Design the fixed half of a hand clamp that holds a payload frame to a drone's 30 mm carbon leg.

- Datum: the face of a 3 mm bracket tab, at its M6 x 12 bolt. y runs away from the tab, z toward the hand knob, x down the leg.
- The tab is 47 mm wide and ends at x = 14.85. It must stop the clamp from turning.
- Leg axis: y 56, z -3, along x. A liner of 35 mm outside diameter and 36 mm length lies between. Its halves part on a plane leaning 20 degrees toward the hinge.
- Moving jaw: 16 mm tongue on a 5 x 35 mm pin at y 10, z 18.5. It opens 32 degrees, to a stop; there its heel, 10 mm wide, lies flat at z 12, from y 5.5 to 8.
- Screw: y 31, in an M6 insert (M10 x 1.25 outside, 10 long) with its top at z -7. The tip reaches z -25.3.
- Opening spring: 6 mm outside, at y 20.3, lower end at z -4.
- The screw pulls up to 2,500 N; the leg takes 1,140 N of it.
- Outdoors, weight matters, 300 a year.

At 300 a year a casting die wouldn't pay, so the body is milled from 6061-T6 and anodised.

It is 36 mm wide, like the liner. A 16.2 mm fork takes the jaw's tongue, which leaves two cheeks of 9.9 mm. The pin carries 2,500 - 1,140 = 1,360 N, or 1,360 / (2 x 9.9 x 5) = 14 MPa on the cheeks. Its bore is 0.03 mm under size and holds it by press fit. A step in the fork's floor stops the jaw's heel at 32 degrees.

The heel is recessed 3 mm for the tab, except for a 3 mm ledge at the lower end. The tab's end stands on that ledge, so one bolt is enough.

The nose is cut at the same 20 degrees as the liner, which lets the jaw lift straight off. Two pockets, 34 mm deep, save weight and leave a 2 mm end wall. They open downward, so rain runs out.

The part in CadQuery (millimetres):

```python
"""Right lower body. Here y starts at the tab's far face, so each y is 3 mm more than in the brief."""

import math
import cadquery as cq

PIN_PRESS = 0.03
LEAD_IN = 0.3  # chamfer at the mouth of each fitting bore
CLAMP_W, CLAMP_H = 36, 24  # width, and half the heel's height
LINER_D = 35
TUBE_Y = 59
PARTING = 20  # the liners and the lower clamp's nose part on a plane that leans so far toward the jaw pin, so that the jaw lifts straight off the tube
PIVOT = (13, 18.5)
KNUCKLE_R = 5.5
PIN_D = 5
FORK_W = 16.2
FORK_FRONT = 5
FORK_R = 2.5
STOP_Z = 12
STOP_END = 11
WINDOW_Y, WINDOW_H, CORNER_R = 28, 7, 2.6
WINDOW_FLARE = (40, 48, 4)  # the window's faces run level to the first y, and flare by the third figure up to the second
SCREW_Y = 34
TIP_HOLE, TIP_HOLE_END = 6.6, -26
INSERT_D, INSERT_PITCH, INSERT_L, INSERT_DRILL, INSERT_DEPTH = 10, 1.25, 10, 8.8, 15.5
SPRING_Y = 23.3
SPRING_POCKET = 6.4
SPRING_SEATS = (-4, 15.5)
LOWER_TUBE_Z, NOSE_Y, NOSE_GAP = -3, 80, 2
LOWER_BODY_OUTLINE = [(25, -CLAMP_H, 6), (48, -38, 5), (66, -38, 12), (NOSE_Y, -21, 14)]
LOWER_THREAD, LEDGE = 11.5, 3  # the bracket's tab stands on a ledge, which clocks the clamp
LOWER_POCKETS, LOWER_POCKET_DEPTH = [((16, -14), (20, 14)), ((57, -29), (25, 11))], 34  # lighten it from below
BRACKET_T = 3


def outline(points):
    """A face through corners (x, y) or (x, y, radius)."""
    face = cq.Sketch().polygon([p[:2] for p in points + points[:1]])
    for p in points:
        if len(p) > 2 and p[2]:
            corner = cq.selectors.NearestToPointSelector((p[0], p[1], 0))
            face = face.reset().vertices(corner).fillet(p[2])
    return face.reset()


def bore(origin, way, d, depth, point=False):
    """A round hole from origin along way, flat at the bottom or with a drill's point."""
    start, way = cq.Vector(*origin), cq.Vector(*way)
    hole = cq.Workplane(obj=cq.Solid.makeCylinder(d / 2, depth, start, way))
    if point:
        tip = cq.Solid.makeCone(d / 2, 0, d / 2 / math.tan(math.radians(70)), start + way * depth, way)
        hole = hole.union(cq.Workplane(obj=tip))
    return hole


def lead_in(origin, way, d):
    return cq.Workplane(
        obj=cq.Solid.makeCone(d / 2 + LEAD_IN, d / 2 - LEAD_IN, 2 * LEAD_IN, cq.Vector(*origin), cq.Vector(*way))
    )


TAP_DRILL = {2: 1.6, 2.5: 2.05, 3: 2.5, 4: 3.3, 5: 4.2, 6: 5}


def drilled_depth(d, depth):
    """How deep a blind thread is drilled: three pitches under it."""
    return round(depth + 3 * (d - TAP_DRILL[d]), 1)


def tapped(origin, way, d, depth):
    return bore(origin, way, d, depth).union(
        bore(origin, way, TAP_DRILL[d], drilled_depth(d, depth), point=True)
    )


SHOULDER_Y = PIVOT[0] + KNUCKLE_R
ROOT = [(WINDOW_Y, -WINDOW_H, CORNER_R), (WINDOW_Y, WINDOW_H), (SHOULDER_Y, WINDOW_H, CORNER_R), (SHOULDER_Y, CLAMP_H, KNUCKLE_R)]
FORK_STEPS = [(FORK_FRONT, STOP_Z), (STOP_END, WINDOW_H)]


def clamp_body(corners, tube_z):
    """The outline with its tube seat, the hinge fork, and seats for spring and insert."""
    flare = [(TUBE_Y, tube_z), (WINDOW_FLARE[1], -WINDOW_H - WINDOW_FLARE[2]), (WINDOW_FLARE[0], -WINDOW_H)]
    body = (
        cq.Workplane("YZ")
        .placeSketch(outline(corners + flare + ROOT))
        .extrude(CLAMP_W / 2, both=True)
        .cut(cq.Workplane("YZ", origin=(0, TUBE_Y, tube_z)).circle(LINER_D / 2).extrude(CLAMP_W, both=True))
    )
    for front, floor in FORK_STEPS:
        body = body.cut(
            cq.Workplane("XY", origin=(0, front, floor))
            .box(FORK_W, WINDOW_Y, CLAMP_H, centered=(True, False, False))
            .edges("|Z")
            .fillet(FORK_R)
        )
    body = body.cut(bore((-CLAMP_W / 2, *PIVOT), (1, 0, 0), PIN_D - PIN_PRESS, CLAMP_W))
    for side in (-1, 1):
        body = body.cut(lead_in((side * CLAMP_W / 2, *PIVOT), (-side, 0, 0), PIN_D))
    return (
        body.cut(bore((0, SPRING_Y, WINDOW_H), (0, 0, -1), SPRING_POCKET, WINDOW_H - SPRING_SEATS[0]))
        .cut(bore((0, SCREW_Y, 0), (0, 0, -1), INSERT_D, WINDOW_H + INSERT_L + 2 * INSERT_PITCH))
        .cut(bore((0, SCREW_Y, -WINDOW_H), (0, 0, -1), INSERT_DRILL, INSERT_DEPTH))
        .cut(bore((0, SCREW_Y, 0), (0, 0, -1), TIP_HOLE, -TIP_HOLE_END))
    )


def nose(side):
    """Corners of the lower clamp's parting face, from its nose into the tube's seat: side -1 is the body's, and 1 the jaw's."""
    slope, offset = math.tan(math.radians(PARTING)), side * NOSE_GAP / 2 / math.cos(math.radians(PARTING))
    return [(y, LOWER_TUBE_Z + offset - (y - TUBE_Y) * slope, r) for y, r in ((NOSE_Y, 1), (TUBE_Y + 2, 0))]


body = clamp_body([(0, CLAMP_H), (0, -CLAMP_H)] + LOWER_BODY_OUTLINE + nose(-1), LOWER_TUBE_Z)
body = body.cut(
    cq.Workplane("XY", origin=(-LEDGE, 0, 0)).box(CLAMP_W, 2 * BRACKET_T, 3 * CLAMP_H)
)
for at, size in LOWER_POCKETS:
    body = body.cut(
        cq.Workplane("YZ", origin=(CLAMP_W / 2, *at))
        .rect(*size)
        .extrude(-LOWER_POCKET_DEPTH)
        .edges("|X")
        .fillet(5.3)
    )
body = body.cut(tapped((0, BRACKET_T, 0), (0, 1, 0), 6, LOWER_THREAD))

result = body
```
